Design the straight length of a robot's upper arm, between two metal spigots that are glued into it. Each spigot is 79.8 mm across and 20 mm long and wants a glue gap of 0.1 mm. The shoulders behind them are 269 mm apart, face to face, and the tube fills that length. Round one end, screw heads stand on the shoulder from a radius of 44.5 mm outward.

The peak load is 150 Nm, in bending or twist. Beyond the far end the arm goes on for another 820 mm to its jaw, which shouldn't move more than 1 mm from this piece's bending. A cable runs inside, and a conduit is strapped outside. Ten a year, in a greenhouse.

Stiffness decides, not strength. The spigots ask for an 80 mm bore, and the screw heads limit the outside to 89 mm. A drawn 6061 tube of 86 mm with a 3 mm wall fits between.

At 150 Nm the stress is 150,000 / 15,700 = 10 MPa. Over 269 mm the tube bends through 0.0009 rad, which moves the jaw 820 mm further on by about 0.8 mm. A 2 mm wall would bend about half as much again and miss the limit of 1 mm.

A drawn bore can be a few tenths of a millimetre out, and the spigots leave only 0.2 mm across for the glue. So the tube is bought with a 4 mm wall and bored right through to 80 mm, +0.1/0, which leaves the 3 mm. Then it needs only a square cut at each end and anodising. There are no holes: the glue carries the load, and the conduit's strap goes round the outside. Carbon fibre would be lighter, but a length this short saves little.

CAD program (build123d, mm):

```python
"""Upper arm tube."""

from typing import NamedTuple
from build123d import *

UPPER_ARM = 425
UPPER_TUBE = 86
TUBE_WALL = 3
TUBE_FLANGE_T = 8


class Drive(NamedTuple):
    """The sizes of an arm joint. z runs along its axis toward the cap, from the axis of the neck, which points along x."""

    name: str
    d: float  # housing
    seat: float  # where the next link's neck butts on the hub
    top: float
    rim: float  # height of the slanted cap joint on the axis
    slant: float
    cap_pcd: float
    cap_angles: tuple
    spigot: float
    spigot_l: float
    rebate: float  # under the band
    m: int  # screws
    count: int
    cord: float  # output seal
    hub_t: float
    gear: float
    gear_l: float
    gear_holes: tuple  # the reducer's bolt circles, and their counts
    output: float
    output_holes: tuple
    wave: float
    bearing: tuple  # number, bore, outside, width, inner ring
    hollow: float
    can: float
    stator: tuple  # outside, bore, length
    star: float
    clutch: tuple  # sleeve, flange, and the spring's newtons
    plate_t: float
    spacer: float

    mouth = property(lambda s: s.seat + 3)
    hub_top = property(lambda s: s.seat + s.hub_t)
    gear_face = property(lambda s: s.hub_top + s.m + 1)
    gear_back = property(lambda s: s.gear_face + s.gear_l)
    output_face = property(lambda s: s.hub_top + s.m / 2)
    web = property(lambda s: s.output_face - s.bearing[3])
    shoulder = property(lambda s: s.gear_back + s.m)
    ledge = property(lambda s: s.shoulder + 4 * s.m)
    wave_top = property(lambda s: s.output_face + 3 * s.m)
    stator_z = property(lambda s: s.gear_back + s.bearing[3] + 5)
    can_top = property(lambda s: s.stator_z + s.stator[2] + 2)
    plate_top = property(lambda s: s.can_top + s.plate_t)
    clutch_z = property(lambda s: s.can_top - 0.5)
    star_z = property(lambda s: s.plate_top + 1.5)
    clutch_top = property(lambda s: s.star_z + s.plate_t + 1.2)
    board_z = property(lambda s: s.plate_top + s.spacer)
    shaft_top = property(lambda s: s.board_z - 6)
    spacer_pcd = property(lambda s: (s.can + s.stator[0]) / 2)
    floor = property(lambda s: s.web - 6)
    tube = property(lambda s: s.hollow - 2)
    tube_z = property(lambda s: s.floor + 1)
    band_l = property(lambda s: s.spigot_l - 0.5)
    screw_ring = property(lambda s: s.band_l / 2 - 0.25)
    bush = property(lambda s: 2 * s.m + 1)
    groove = property(lambda s: s.gear - 1.7 * s.cord)


LARGE = Drive("Large", 118, -63.5, 68, 43, 16, 104, (45, 135, 225, 315), 100, 11.5, 109, 4, 8, 2, 8.5,
              110, 22, (102, 12), 85, (77, 16), 61, (6805, 25, 37, 7, 28.8), 19, 90, (79, 46, 30), 44, (26, 32, 380), 3, 16)


class Neck(NamedTuple):
    """The side branch of a joint housing."""

    size: Drive
    d: float
    reach: float
    room: float
    blend: float
    end: str  # "socket" for a hub, "face" for a bolted flange, "spigot" for a bonded tube


SHOULDER_NECK = Neck(LARGE, 106, 68, 81, 8, "face")
ELBOW_NECK = Neck(LARGE, 90, 80, 70, 12, "spigot")
UPPER_TUBE_L = UPPER_ARM - ELBOW_NECK.reach - SHOULDER_NECK.reach - TUBE_FLANGE_T


def disc(d, z0, z1, at=(0, 0), mode=Mode.ADD):
    with Locations((*at, (z0 + z1) / 2)):
        Cylinder(d / 2, abs(z1 - z0), mode=mode)


outside = UPPER_TUBE
bore = UPPER_TUBE - 2 * TUBE_WALL
length = UPPER_TUBE_L

with BuildPart() as ring:
    disc(outside, 0, length)
    Hole(bore / 2)

result = ring.part
```
